In the dust box of a robot vacuum, a removable filter frame and the lid above it both have to seal on one flat deck, round an opening of 106 by 76 mm. From the opening's edge, the frame's flat rim covers 2.5 mm at the sides and rear and 3.4 mm at the front; the lid's walls stand from 3.5 to 5.3 mm out at the sides and from 3.2 to 5.0 mm out at the rear, and there is none at the front. Closed, frame and lid stop 0.9 mm above the deck. Suction reaches 3,000 Pa, the lid's two clips should not have to hold more than about 40 N, and the box is opened every few days among fine dust and some damp. Make 60,000 a year.

One seal can serve both joints if it is wide enough, so the gasket is a single frame that lies under the filter's rim and the lid's walls together. Its sides are 6 mm wide and its rear 5.8 mm. At the front only the filter's rim sits on it, and 3.5 mm is enough.

It is closed-cell foam, which keeps out damp and dust and yields under a lighter load than solid rubber. For these clips it must be a very soft grade. Moulded rubber would need a closer gap or stronger clips.

The sheet is 1.5 mm thick and is squeezed to 0.9 mm, which is 40%. That leaves some seal when the clips give a little. Rim and walls press on about 1,500 mm² of foam, so 40 N allows 0.027 N/mm². A common soft grade takes 0.014 to 0.035 N/mm² at 25% and roughly twice that at 40%, which makes 42 to 105 N and is too much for the clips. The foam must therefore be bought to take no more than 0.025 N/mm² at 40%, which makes about 38 N. The holding force at this squeeze has to be measured.

A flat frame is simply cut with a steel-rule die. The corners have a 1 mm radius, so that the rule can be bent and the foam does not tear there. The gasket is glued to the deck, so that it stays there when frame and lid are lifted off.

CAD program (build123d, mm):

```python
"""Deck gasket. Closed-cell foam, under the filter frame's rim and the lid's walls.

x = 0 is the middle of the opening; y runs rearward from a point 69 mm in front of the opening; z = 0 is the deck. The foam is drawn unsqueezed.
"""

from build123d import *

NOSE_Y = 62
DUST_X = 53
DUST_Y = 145
DUST_FRONT = 69
FOAM_T = 1.5


def rectangle(x0, x1, y0, y1):
    return [(x0, y0), (x1, y0), (x1, y1), (x0, y1)]


def sketch(outline, grow=0.0):
    with BuildSketch() as plan:
        if isinstance(outline, list):
            Polygon(*outline, align=None)
        else:
            add(outline)
        if grow:
            offset(amount=grow, kind=Kind.INTERSECTION)
    return plan.sketch


outer = rectangle(-59, 59, NOSE_Y + 3.5, DUST_Y + 5.8)
inner = rectangle(-DUST_X, DUST_X, DUST_FRONT, DUST_Y)
thickness = FOAM_T

with BuildPart() as gasket:
    with BuildSketch():
        add(sketch(outer))
        add(sketch(inner), mode=Mode.SUBTRACT)
    extrude(amount=thickness)
    fillet(gasket.edges().filter_by(Axis.Z), 1)

result = gasket.part
```
